In a camera gimbal's yaw joint, a nut holds two ball bearings on a hollow aluminium shaft and also carries the magnet that tells the joint's angle. We need 1,200 a year. Heights are from the upper bearing's top face.

- The shaft has an M14 × 0.5 thread that ends at 2.7 mm.
- The nut is tightened hard on the bearing's inner ring, 15 mm bore and 16.6 mm outside. It must not touch the shield, which lies 0.2 mm deeper, or the outer ring.
- The ring magnet, 20 × 16 × 2 mm, is magnetised across. It sits concentric with the shaft from 0.7 to 2.7 mm, and a sensor beside it reads its field.
- A circuit board lies at 3.2 mm.
- Tightening is from above, with the magnet already in place.
- The pull along the shaft reaches about 104 N.

The magnet decides the material: steel would draw its field away from the sensor. Brass doesn't, and it runs well on a fine aluminium thread. The nut is turned, tapped and parted from bar.

A 17 mm flange, 0.7 mm thick, bears on the inner ring. It overhangs the ring by 0.2 mm, but the shield is sunk there, so nothing rubs. Above it a 15.96 mm collar centres the magnet, with 0.04 mm left for the bond. The nut ends level with the shaft at 2.7 mm, 0.5 mm under the board. That gives about five turns of thread, far more than 104 N needs.

With the magnet on, no spanner can reach the outside. So two slots, 1.6 mm wide and 0.8 mm deep, are milled across the end face inside the magnet, for a tubular key.

CAD program (CadQuery, mm):

```python
"""Yaw nut."""

import cadquery as cq

BOND = 0.04
BORE = 15  # bearing: bore
THREAD = 14  # shaft: thread
NUT = 0.7  # nut: thickness of its flange, its collar
COLLAR = 16
ENCODER_T = 2
KEY_SLOT = 1.6
KEY_DEPTH = 0.8

bore, flange, collar, end = THREAD / 2, BORE / 2 + 1, (COLLAR - BOND) / 2, NUT + ENCODER_T
nut = (
    cq.Workplane("XZ")
    .polyline([(bore, 0), (flange, 0), (flange, NUT), (collar, NUT), (collar, end - 0.2), (collar - 0.2, end), (bore, end)])
    .close()
    .revolve(360, (0, 0, 0), (0, 1, 0))
)
slot = cq.Workplane("XY").workplane(offset=end).rect(2 * flange, KEY_SLOT).extrude(-KEY_DEPTH)

result = nut.cut(slot)
```
